We need the main body of a dicing saw's vacuum table, 300 a year. Heights are from the saw's seat.

Below: seat 150 across; 50 H7 socket, 6 deep; hold-down vacuum between diameters 70 and 130; index pin 6 g6, 4 high, at x −56; wafer vacuum on the axis, 8 bore.

Above: a porous alumina plate, 151 × 5, lies flush at 18, on 0.1 epoxy, spanning at most 30. Four blocks stand at 10, radii 97.5 to 113.5, at ±45° and ±132°, each with two M3 screws at radius 105.5, ±7°. Two 3 m6 dowels press in at (−89, 62.2) and (−89, −65.3).

Stay within the film frame's outline, 228 round, 212 across flats; fingers reach under its flats. Its tape falls from 18 to 16 at its bore, radius 97. The blade touches off electrically beside the plate.

Loads: 1,430 N down, 100 N sideways on a dowel. Deionised water.

The body must conduct, resist water and expand much like alumina, so I choose stainless 420. Pre-hardened bar, turned and then milled, avoids furnace warp.

A 50 h6 boss with a 1 mm lead centres it. A recess 1 mm deep takes the hold-down vacuum, and a radial slot in its floor, 6 H8 × 10 and 4 deep, takes the index pin.

The pocket is 151.2 across. Its ledge is 5 deep and sets the plate's level; eight lands lie 0.1 lower for epoxy. Grooves 6 × 2 and a 30 mm well keep every span within the limit, and four channels give 48 mm² against the port's 50.

A bare rim, 165 across, seals the tape and meets the blade. Outside it the body slopes down 4 in 14, steeper than the tape.

The flange is 6 thick, which gives the dowels nearly two diameters of grip. Four notches, 50 × 9, admit fingers.

CAD program (FreeCAD, mm):

```python
"""Body. z = 0 is the boss's underside; the saw's seat is at z = 5."""

from math import cos, hypot, isclose, radians, sin

import FreeCAD as App
import Part
from FreeCAD import Vector

FRAME_D, FRAME_FLATS = 228, 212
FRAME_NOTCHES = 60.4, 63.5
EDGE = 0.3
ROOT_R = 0.5
BOSS_D, BOSS_H, BOSS_LEAD = 50, 5, 1  # h6, centres the table in the saw's base
RELIEF_D, RELIEF_W = 49, 2  # run-out for the grinding wheel
SEAT_D, SEAT_H = 150, 4  # ground face that sits and seals on the base
HOLD_ID, HOLD_OD, HOLD_DEPTH = 70, 130, 1  # hold-down vacuum, 750 N at 80 kPa
INDEX_W, INDEX_L, INDEX_DEPTH = 6, 10, 4  # H8 radial slot for the base's pin, sets the table's angle
INDEX_X = -56  # on the side of the locating pins, within the recess and so clear of both sealing lands
FLANGE_T = 6
TABLE_T = 18  # seating face to holding face
WALL_D, RIM_D = 193, 165  # within the bore of the film frame
SLOPE_H = 4  # falls away under the tape
NOTCH_W, NOTCH_FLOOR, NOTCH_R, NOTCH_LIP_R = 50, 97, 3.5, 1
NOTCHES = 4
HOLD_Z = BOSS_H + HOLD_DEPTH
FLANGE_Z = BOSS_H + SEAT_H
FLANGE_TOP = FLANGE_Z + FLANGE_T
TOP = BOSS_H + TABLE_T
DISC_D = 151
DISC_T = 5
BOND = 0.1  # epoxy film on the lands and round the disc
PORT_D, WELL_D = 8, 30
RING_DS, CHANNELS = (80, 132), 4
GROOVE_W, GROOVE_DEPTH = 6, 2
POCKET_D = DISC_D + 2 * BOND
POCKET_Z = TOP - DISC_T  # the ledge, which sets the disc level
LAND_Z = POCKET_Z - BOND
GROOVE_Z = POCKET_Z - GROOVE_DEPTH
BLOCK_R = 105.5
BLOCK_ANGLES = 45, 132, -132, -45  # the left pair stands clear of the pins
SCREW_ANGLE = 7
SCREW_D = 3
PIN_D = 3
PIN_X = -89
PIN_HOLE_D = 2.98  # reamed R7, a press fit
PIN_OFF = PIN_D / 2 + 0.3
PIN_PLACES = [Vector(PIN_X, FRAME_NOTCHES[0] + PIN_OFF, 0), Vector(PIN_X, -FRAME_NOTCHES[1] - PIN_OFF, 0)]
Z_AXIS = Vector(0, 0, 1)


def on_block(radius, angle):
    """A point of a block, whose origin lies on its centre line at radius BLOCK_R and whose +y points away from the table's axis."""
    return Vector(radius * sin(radians(angle)), radius * cos(radians(angle)) - BLOCK_R, 0)


BLOCK_HOLES = [on_block(BLOCK_R, side * SCREW_ANGLE) for side in (-1, 1)]
BLOCK_PLACES = [App.Placement(Vector(0, 0, 0), App.Rotation(Z_AXIS, angle - 90))
                * App.Placement(Vector(0, BLOCK_R, FLANGE_TOP), App.Rotation()) for angle in BLOCK_ANGLES]
SCREW_PLACES = [place.multVec(hole) for place in BLOCK_PLACES for hole in BLOCK_HOLES]


def circle_edges(part, *wanted):
    """The round edges with the given (diameter, height)."""
    return [edge for edge in part.Edges if isinstance(edge.Curve, Part.Circle) for d, z in wanted
            if abs(edge.Curve.Radius - d / 2) + abs(edge.Curve.Center.z - z) < 1e-4]


def disc(d, z, height):
    """A round disc on the table's axis, from z upwards."""
    return Part.makeCylinder(d / 2, height, Vector(0, 0, z))


# Flange with four flats and four finger notches
flange = disc(FRAME_D, FLANGE_Z, FLANGE_T).common(
    Part.makeBox(FRAME_FLATS, FRAME_FLATS, FLANGE_T, Vector(-FRAME_FLATS / 2, -FRAME_FLATS / 2, FLANGE_Z)))
notch = Part.makeBox(NOTCH_W, NOTCH_W, FLANGE_T, Vector(NOTCH_FLOOR, -NOTCH_W / 2, FLANGE_Z))
for i in range(NOTCHES):
    flange = flange.cut(notch.rotated(Vector(0, 0, 0), Z_AXIS, i * 360 / NOTCHES))
for reach, radius in (NOTCH_FLOOR, NOTCH_R), (FRAME_FLATS / 2, NOTCH_LIP_R):
    corners = [e for e in flange.Edges
               if isclose(hypot(e.CenterOfMass.x, e.CenterOfMass.y), hypot(reach, NOTCH_W / 2), abs_tol=1e-4)]
    flange = flange.makeFillet(radius, corners)
flange = flange.makeChamfer(EDGE, [e for e in flange.Edges if e.BoundBox.ZLength < EDGE])

# Boss, seat, round wall, slope and rim
profile = [(0, 0), (BOSS_D / 2 - BOSS_LEAD, 0), (BOSS_D / 2, BOSS_LEAD),
           (BOSS_D / 2, BOSS_H - RELIEF_W), (RELIEF_D / 2, BOSS_H - RELIEF_W), (RELIEF_D / 2, BOSS_H),
           (SEAT_D / 2, BOSS_H), (SEAT_D / 2, FLANGE_Z), (WALL_D / 2, FLANGE_Z),
           (WALL_D / 2, TOP - SLOPE_H), (RIM_D / 2, TOP), (0, TOP), (0, 0)]
table = Part.Face(Part.makePolygon([Vector(x, 0, z) for x, z in profile]))
body = flange.fuse(table.revolve(Vector(0, 0, 0), Z_AXIS, 360)).removeSplitter()

# Pocket for the disc
body = body.cut(disc(POCKET_D, POCKET_Z, DISC_T))

# Room for the epoxy on the lands, inside the ledge
body = body.cut(disc(RING_DS[-1], LAND_Z, BOND))

# Ring grooves, radial channels and well, which leave eight lands and a ledge
grooves = [disc(d + GROOVE_W, GROOVE_Z, GROOVE_DEPTH).cut(disc(d - GROOVE_W, GROOVE_Z, GROOVE_DEPTH))
           for d in RING_DS]
channel = Part.makeBox(RING_DS[-1] / 2, GROOVE_W, GROOVE_DEPTH, Vector(0, -GROOVE_W / 2, GROOVE_Z))
grooves += [channel.rotated(Vector(0, 0, 0), Z_AXIS, i * 360 / CHANNELS) for i in range(CHANNELS)]
well = disc(WELL_D, GROOVE_Z, GROOVE_DEPTH)
body = body.cut(well.multiFuse(grooves).removeSplitter()).removeSplitter()

# Hold-down recess
body = body.cut(disc(HOLD_OD, BOSS_H, HOLD_DEPTH).cut(disc(HOLD_ID, BOSS_H, HOLD_DEPTH)))

# Index slot
x1, x2 = INDEX_X - (INDEX_L - INDEX_W) / 2, INDEX_X + (INDEX_L - INDEX_W) / 2
r = INDEX_W / 2
a, b = Vector(x1, -r, HOLD_Z), Vector(x2, -r, HOLD_Z)
c, d = Vector(x2, r, HOLD_Z), Vector(x1, r, HOLD_Z)
slot = Part.Wire([
    Part.LineSegment(a, b).toShape(),
    Part.Arc(b, Vector(x2 + r, 0, HOLD_Z), c).toShape(),
    Part.LineSegment(c, d).toShape(),
    Part.Arc(d, Vector(x1 - r, 0, HOLD_Z), a).toShape(),
])
body = body.cut(Part.Face(slot).extrude(Vector(0, 0, INDEX_DEPTH)))
mouth = [e for e in body.Edges
         if e.CenterOfMass.distanceToPoint(Vector(INDEX_X, 0, HOLD_Z)) < INDEX_L
         and abs(e.CenterOfMass.z - HOLD_Z) < 1e-4]
body = body.makeChamfer(EDGE, mouth)

# Vacuum port, M3 holes and pin holes
body = body.cut(disc(PORT_D, 0, TOP))
for places, diameter in (SCREW_PLACES, SCREW_D), (PIN_PLACES, PIN_HOLE_D):
    for p in places:
        body = body.cut(Part.makeCylinder(diameter / 2, TOP, Vector(p.x, p.y, 0)))
body = body.makeChamfer(EDGE, circle_edges(body, (SEAT_D, BOSS_H), (PORT_D, 0)))
body = body.makeFillet(ROOT_R, circle_edges(body, (SEAT_D, FLANGE_Z), (POCKET_D, POCKET_Z)))

result = body
Part.show(result)
```
